- An actuator lifts a sweeping brush through a slotted steel link, so that the brush can rise by itself on a bump. This part rides in the slot and carries the brush's pin.
- Datum: the pin's axis, in the middle of the link's thickness.
- Link: 6 mm thick. Slot 50.2 x 16.4 mm, corner radius 1.5 mm.
- Free travel needed along the slot: 30 mm.
- Pin: 10 mm shoulder, square to the link.
- Room along the pin: 7.3 mm each side of the datum. On one side a steel washer, 25 mm across and 4 mm thick, takes up part of it and keeps the link from slipping off.
- The link must not slip off the other side either.
- Load: 750 N at the slot's end, if the actuator stalls.
- Grit and spray, no grease.
- 300 a year.

A bare pin would touch the slot's end on a line and wear it. A block spreads the load, and in PA12 it slides on steel without grease. At 300 a year, powder printing makes it without a tool.

The block is 20 x 16 mm. In a 50.2 mm slot that leaves 30.2 mm of travel, and 0.4 mm of play across, so grit doesn't jam it. It is 6.4 mm thick against the link's 6, so the washer doesn't clamp the link. Its corners have a radius of 2 mm, larger than the slot's, so the flat ends meet.

On the side without a washer a flange grows from the block, 4 mm thick and 26 mm wide. It laps the slot by 4.8 mm on each edge.

The bore is 10.2 mm. At 750 N the end face sees about 750 / (12 x 6) = 10 MPa and the bore 7 MPa, which PA12 carries.

CAD program (CadQuery, mm):

```python
"""Float shoe."""

import cadquery as cq

SHOE = (20, 16)

shoe = cq.Workplane("XY").box(SHOE[0], 6.4, SHOE[1]).edges("|Y").fillet(2)
flange = (
    cq.Workplane("XY", origin=(0, 3.2, 0))
    .box(SHOE[0], 4, SHOE[1] + 10, centered=(True, False, True))
    .edges("|Y")
    .fillet(2)
)

result = shoe.union(flange).faces(">Y").workplane(origin=(0, 0, 0)).hole(10.2)
```
